This piece joins a prosthetic knee to the adapter above it. All heights count from the knee axis. It stands in a 19 mm blind bore of the aluminium knee head, whose floor is 9.5 mm below the axis and which opens at the top of a dome of 25 mm radius. The 12 mm knee shaft crosses that bore at height 0. Above the dome the clinics' receivers need the common inverted pyramid: 16.5 mm across its flats at height 35.5 mm, drawn in by 14° a side going down. Four M8 set screws press on its flanks at 30.3 mm and are reset at every fitting. It carries 1,470 N and up to 145 Nm of bending, in sweat and rain, and must never pull out. Yearly need: 1,500.

Set screws press on small spots and are moved often, so the piece is stainless 420, hardened. It starts as a turned bar of 19.04 mm, 45 mm long. The four flanks are milled into its head, and the corners stay round where the bar ends.

With a 3 mm radius at the root, the neck is 12.1 mm across. If it took all 145 Nm as bending, that would be 145,000 / 295 = 490 MPa, which the hardened steel bears.

The shank is 0.04 mm larger than its bore and is shrunk in. A 12.1 mm cross hole lets the knee shaft through, so the pyramid can't leave the head even if the shrink fit lets go. Below the dome the shank is bored to 14 mm to save mass; the drill's point ends at height 19.2, 7 mm under the neck. The shank is ground after hardening, because its fit depends on hundredths.

The model, in CadQuery:

```python
"""Pyramid. The knee's modular male pyramid. Its shank is shrunk into the head, and the knee shaft passes through it."""

import math
import cadquery as cq


def tan(degrees):
    return math.tan(math.radians(degrees))


PRESS = 0.04  # on the diameter of a press fit, on the shaft
LEAD_IN = 0.5
SHAFT_D = 12
PYRAMID_TOP, PYRAMID_WIDTH, PYRAMID_FLANK, PYRAMID_ROOT, PYRAMID_ROOT_R, PYRAMID_D = 35.5, 16.5, 14, 23.3, 3, 19
SHANK_END, SHANK_BORE, SHANK_ROOF = -9.5, 14, 15  # the knee pyramid's hollow shank

SHANK_R = (PYRAMID_D + PRESS) / 2
PYRAMID_CROWN = [(SHANK_R, PYRAMID_TOP - 1), (SHANK_R - 1, PYRAMID_TOP)]
PYRAMID_HOLE_D, PYRAMID_HOLE_DEPTH = 5, 4
PYRAMID_HOLE = [
    (PYRAMID_HOLE_D / 2, PYRAMID_TOP),
    (PYRAMID_HOLE_D / 2, PYRAMID_TOP - PYRAMID_HOLE_DEPTH),
    (0, PYRAMID_TOP - PYRAMID_HOLE_DEPTH - PYRAMID_HOLE_D / 2 / tan(59)),
]
SHANK_HOLLOW = [
    (0, SHANK_ROOF + SHANK_BORE / 2 / tan(59)),
    (SHANK_BORE / 2, SHANK_ROOF),
    (SHANK_BORE / 2, SHANK_END),
]
PYRAMID = [*SHANK_HOLLOW, (SHANK_R - LEAD_IN, SHANK_END), (SHANK_R, SHANK_END + 2 * LEAD_IN), *PYRAMID_CROWN, *PYRAMID_HOLE]


def pyramid_flank():
    """What one of the four flanks of a modular pyramid takes off its round blank."""
    top, root = PYRAMID_WIDTH / 2, PYRAMID_WIDTH / 2 - (PYRAMID_TOP - PYRAMID_ROOT) * tan(PYRAMID_FLANK)
    return (
        cq.Workplane("XZ")
        .polyline([(root, PYRAMID_ROOT), (15, PYRAMID_ROOT), (15, PYRAMID_TOP), (top, PYRAMID_TOP)])
        .close()
        .extrude(15, both=True)
        .edges("<X")
        .fillet(PYRAMID_ROOT_R)
    )


pyramid = cq.Workplane("XZ").polyline(PYRAMID).close().revolve(360, (0, 0), (0, 1))

flank = pyramid_flank()
for turn in range(0, 360, 90):
    pyramid = pyramid.cut(flank.rotate((0, 0, 0), (0, 0, 1), turn))

shank_eye = cq.Workplane("XZ").circle((SHAFT_D + 0.1) / 2).extrude(SHANK_R + 1, both=True)
pyramid = pyramid.cut(shank_eye)

result = pyramid
```
